Inside a 280 bar pump, a pinion drives an outer ring, and this is the ring. The pinion has 13 teeth of module 3, 25° pressure angle and profile shift 0.2. Its tip radius is 23.1 and its root radius 16.35. It lies 9 mm off the ring's axis and turns at 1,700 rpm; the ring needs 19 teeth.

The ring floats on oil in an 80 mm bore, between side plates 22.06 mm apart. Oil arrives and leaves through that bore's wall, 27 L/min each way: in from a pocket 30 mm wide, out to one 10 mm wide that spans 74° of the bore. Both are centred on the ring's width. Opposite the mesh, a sealing piece runs on the tooth tips with 0.03 mm clearance, so tip radius and roundness matter. Supply is 400 a year.

Tips and outside slide under load, so the ring is 16MnCr5, case hardened. It is turned from tube and cross drilled, and the teeth are broached while it is soft. Afterwards the outside and the tips are ground in one holding, which makes them concentric for the sealing piece. The faces are ground too; the flanks stay as cut.

The outside is 79.94 mm, 0.03 mm of oil a side. Tips at R26.4 clear the pinion's root by 1.05 mm, and roots at R32.5 clear its tips by 0.4 mm. That leaves 7.5 mm of rim.

Oil passes through 4 mm holes in every tooth root, in two rows 6 mm apart. Together the rows span 10 mm, exactly the outlet pocket. About eight holes are open there at once, 1 cm² in all, so the oil moves at some 4.5 m/s. Chamfers of 1.5 mm on the outside drain the edges of the oil film.

The model, in build123d:

```python
"""Ring gear."""

from math import acos, cos, degrees, pi, radians, sin, tan
from build123d import *

LEAD_IN = 0.5  # default chamfer in stepped(); the ring takes RING_CHAMFER instead
DRILL_POINT = 140
MODULE = 3
RING_TEETH = 19
PRESSURE_ANGLE = 25
SHIFT = 0.2
BACKLASH = 0.1
FACE = 22
RING_TIP, RING_ROOT, RING_D, RING_HOLE, RING_ROWS = 26.4, 32.5, 80, 4, 6
RING_ROOT_ARC = 0.3  # depth of the arc that rounds the ring's tooth roots
RING_CHAMFER = 1.5  # it drains the edges of the ring's oil film to the suction side
OIL_FILM = 0.06


def polar(radius, angle):
    return radius * cos(radians(angle)), radius * sin(radians(angle))


def half_section(*points):
    """Radius and height of a round piece's outline, to revolve about Z."""
    with BuildSketch(Plane.XZ) as sketch:
        with BuildLine():
            Polyline(*points, close=True)
        make_face()
    return sketch.sketch


def stepped(*steps, edge=LEAD_IN):
    """Outline of (diameter, from, to) steps that follow each other along Z, each with its outer corners chamfered."""
    points = []
    for k, (d, start, end) in enumerate(steps):
        rises, falls = k == 0 or steps[k - 1][0] < d - 2 * edge, k == len(steps) - 1 or steps[k + 1][0] < d - 2 * edge
        points += [(d / 2 - edge, start), (d / 2, start + edge)] if rises else [(d / 2, start)]
        points += [(d / 2, end - edge), (d / 2 - edge, end)] if falls else [(d / 2, end)]
    return points


def drilled(d, depth, flat=False):
    """The room of a blind hole, down from z = 0."""
    point = 0 if flat else d / 2 / tan(radians(DRILL_POINT / 2))
    with BuildPart() as hole:
        revolve(half_section((0, 0), (d / 2, 0), (d / 2, -depth), (0, -depth - point)), Axis.Z)
    return hole.part


def facing(point, way, x_dir=None):
    return Location(Plane(origin=point, x_dir=x_dir, z_dir=way))


def gear_outline(teeth, start, tip, thicker, root=None, crest=None):
    """Involute teeth from radius start to tip, the first on +X. With root, an arc dips to that radius between them; with crest, one rises to that radius over each."""
    angle = radians(PRESSURE_ANGLE)
    base = MODULE * teeth / 2 * cos(angle)
    radii = [start + (tip - start) * (k / 5) ** 1.5 for k in range(6)]
    flank = [(r, degrees((pi / 2 + 2 * SHIFT * tan(angle) + thicker / MODULE) / teeth + tan(angle) - angle - tan(acos(base / r)) + acos(base / r))) for r in radii]
    with BuildSketch() as outline:
        with BuildLine():
            for k in range(teeth):
                middle, step = k * 360 / teeth, 360 / teeth
                rising, falling = ([polar(r, middle + side * half) for r, half in flank] for side in (-1, 1))
                Spline(*rising)
                ThreePointArc(rising[-1], polar(crest or tip, middle), falling[-1])
                Spline(*falling[::-1])
                ThreePointArc(falling[0], polar(root or start, middle + step / 2), polar(start, middle + step - flank[0][1]))
        make_face()
    return outline.sketch


def ring_teeth(stock=0):
    return gear_outline(RING_TEETH, RING_TIP - stock, RING_ROOT - RING_ROOT_ARC, BACKLASH, crest=RING_ROOT)


RING_HOLES = [((*polar((RING_D - OIL_FILM) / 2, k * 360 / RING_TEETH), z), (*polar(1, k * 360 / RING_TEETH), 0)) for k in range(RING_TEETH) for z in (-RING_ROWS / 2, RING_ROWS / 2)]
RING_HOLE_DEEP = 11.5

with BuildPart() as ring:
    revolve(half_section((0, -FACE / 2), *stepped((RING_D - OIL_FILM, -FACE / 2, FACE / 2), edge=RING_CHAMFER), (0, FACE / 2)), Axis.Z)
    extrude(ring_teeth(), FACE, both=True, mode=Mode.SUBTRACT)
    with Locations(*[facing(at, way) for at, way in RING_HOLES]):  # oil passes through the tooth roots
        add(drilled(RING_HOLE, RING_HOLE_DEEP), mode=Mode.SUBTRACT)

result = ring.part
```
